Design the last joint of a robot finger, which hinges on the finger's bone and is curled by a link. From the hinge axis, the bone ends in a tongue 4.2 mm thick, with a 4 mm end radius and a 3.1 mm cross hole. The finger's middle plane lies 0.9 mm to the link's side of the tongue's. The link's pin is 1.95 mm thick and sits 3.2 mm behind the axis and 4.5 mm toward the finger's back. The link is 1 mm thick and runs beside the tongue, and its near face is 3.3 mm from the tongue's flank. The tip curls through 73°, presses with 7.5 N at its end, and takes up to 95 N from the link. It should add at least 40 mm to the finger and suit cartons and small goods. We use 500 a year.

The link's pin loads the part most. It stands 2.7 mm deep in its lug, so 95 N presses with 95/(1.95 × 2.7) = 18 MPa on average. The link pushes 0.7 mm outside the lug, 2.05 mm from the middle of the pin's seat, so the pressure at the lug's outer edge is 18 × (1 + 6 × 2.05/2.7) = 100 MPa. PA12 bears about 50 MPa, so in PA12 the lug would be too weak by half, and its hole would widen. The tip is therefore printed in aluminium AlSi10Mg, which yields at over 150 MPa. It weighs 4.9 cm³ × 2.67 g/cm³ = 13 g, about 8 g more than in PA12. The lug is still to be tested. Tip, hinge and lug are one powder print. Both pin holes are printed small and drilled to size, as printed metal is too rough and uneven for them.

A slot 4.8 mm wide takes the 4.2 mm tongue with 0.3 mm on each side. The hinge hole is 3.05 mm, for a 3 mm pin that is bonded here and turns in the bone's 3.1 mm hole. The lug's outer face stays 0.2 mm clear of the link.

Beyond the hinge the body is about 12 mm wide and ends 46 mm out. It leans toward the palm as it narrows, so the pad meets an object before the rounded end does. The print is blasted with glass beads, as its raw skin would scuff cartons. Bare aluminium is a little slippery, which the grip has to allow for.

The model, in CadQuery:

```python
"""Fingertip, printed in aluminium AlSi10Mg. Bends a little toward its rounded end.

The hinge axis is z; x runs to the finger's end and y toward the palm. The link lies toward -z, and the tongue's middle plane is z = -1.3."""

import math
import cadquery as cq

BOND = 0.05
FINGERTIP = 46
FINGER_LINK = 5.5
LINK_LEAN = 35
FINGER_MIDDLE = -2.2  # 0.9 beside the tongue's middle, so that the link lies within the finger's width
TIP_ROWS = ((6, -6, 6, 6.2, 3), (18, -5, 7.3, 6.3, 2.6), (32, -1.5, 9.5, 5.8, 2.4), (41, 2, 11, 4.9, 2.2), (44.5, 4.5, 10.8, 3.2, 2), (FINGERTIP, 7, 9, 1, 2))  # back, pad, half width, fullness
MOTOR_WIDE = 5
ANCHOR_THICK = 1.5
LINK_PIN = 2


def polar(radius, angle, about=(0, 0)):
    return about[0] + radius * math.cos(math.radians(angle)), about[1] + radius * math.sin(math.radians(angle))


def section(x, y0, y1, wide, fullness):
    """A closed curve across X; fullness says how full its halves are (2 is an ellipse)."""
    y, half, edges = (y0 + y1) / 2, (y1 - y0) / 2, []
    turns = [k * math.pi / 400 for k in range(401)]
    rise = [abs(math.sin(t)) ** (2 / fullness) if 0 < k < 400 else 0 for k, t in enumerate(turns)]
    for high in (wide, -wide):
        fine = [
            cq.Vector(x, y + half * math.copysign(abs(math.cos(t)) ** (2 / fullness), math.cos(t)), FINGER_MIDDLE + high * r)
            for t, r in zip(turns, rise)
        ]
        run = [0]
        for a, b in zip(fine, fine[1:]):
            run.append(run[-1] + (b - a).Length)
        points = [fine[0]]
        for k in range(1, 16):
            s = run[-1] * k / 16
            i = max(j for j, length in enumerate(run) if length <= s)
            points.append(fine[i] + (fine[i + 1] - fine[i]) * ((s - run[i]) / (run[i + 1] - run[i])))
        points.append(fine[-1])
        ways = [cq.Vector(0, 0, math.copysign(run[-1] / 16, way * high)) for way in (1, -1)]
        edges.append(cq.Edge.makeSpline(points, tangents=ways, parameters=list(range(17)), scale=False))
    return cq.Wire.assembleEdges(edges)


def even(rows):
    """Rows at even steps, on curves through the given ones that never overshoot them."""
    steps = [math.hypot(b[0] - a[0], max(abs(v - u) for u, v in zip(a[1:4], b[1:4]))) for a, b in zip(rows, rows[1:])]
    rates = [[(v - u) / h for u, v in zip(a, b)] for a, b, h in zip(rows, rows[1:], steps)]
    slopes = [rates[0], *([2 * p * q / (p + q) if p * q > 0 else 0 for p, q in zip(a, b)] for a, b in zip(rates, rates[1:])), rates[-1]]
    count = max(round(sum(steps) / 15), 14)
    for i in range(count):
        s, k = i * sum(steps) / (count - 1), 0
        while k < len(steps) - 1 and s > steps[k]:
            s, k = s - steps[k], k + 1
        t, h = s / steps[k], steps[k]
        yield [(1 + 2 * t) * (1 - t) ** 2 * a + t * (1 - t) ** 2 * h * p + t * t * (3 - 2 * t) * b + t * t * (t - 1) * h * q
               for a, b, p, q in zip(rows[k], rows[k + 1], slopes[k], slopes[k + 1])]


LINK_TIP = polar(FINGER_LINK, -90 - LINK_LEAN)  # on the fingertip
ANCHOR_FACE = -MOTOR_WIDE - ANCHOR_THICK
TONGUE, TIP_PIN = (-3.4, 0.8), 10

# Directions in which the hinge's flanks face: toward the finger, and on both sides of the link
flank = math.degrees(math.atan2(3.4, 7) + math.acos(5 / math.hypot(7, 3.4)))
spread = math.degrees(math.acos((5 - 2.6) / FINGER_LINK))
near, far = -90 - LINK_LEAN + spread, 270 - LINK_LEAN - spread
notch = polar(5 / math.cos(math.radians((near + flank) / 2)), (near - flank) / 2)  # where link and finger meet

hinge = (
    cq.Workplane("XY", origin=(0, 0, ANCHOR_FACE))
    .moveTo(7, -3.4)
    .lineTo(7, 3.4)
    .lineTo(*polar(5, flank))
    .threePointArc(polar(5, (flank + far) / 2), polar(5, far))
    .lineTo(*polar(2.6, far, LINK_TIP))
    .threePointArc(polar(2.6, -90 - LINK_LEAN, LINK_TIP), polar(2.6, near, LINK_TIP))
    .lineTo(*notch)
    .close()
    .extrude(TIP_PIN)
)
slot = (
    cq.Workplane("XY", origin=(0, 0, TONGUE[0] - 0.3))
    .moveTo(-10, -10)
    .lineTo(5.2, -10)
    .lineTo(5.2, 10)
    .lineTo(-10, 10)
    .close()
    .extrude(TONGUE[1] - TONGUE[0] + 0.6)
)
# this hole and the next are printed small, and drilled to size
hinge_hole = cq.Workplane("XY", origin=(0, 0, ANCHOR_FACE)).circle((3 + BOND) / 2).extrude(TIP_PIN)
link_hole = cq.Workplane("XY", origin=(*LINK_TIP, ANCHOR_FACE)).circle(LINK_PIN / 2).extrude(5)

tip = (
    cq.Workplane(obj=cq.Solid.makeLoft([section(*row) for row in even(TIP_ROWS)]))
    .union(hinge)
    .cut(slot)
    .cut(hinge_hole)
    .cut(link_hole)
)

result = tip
```
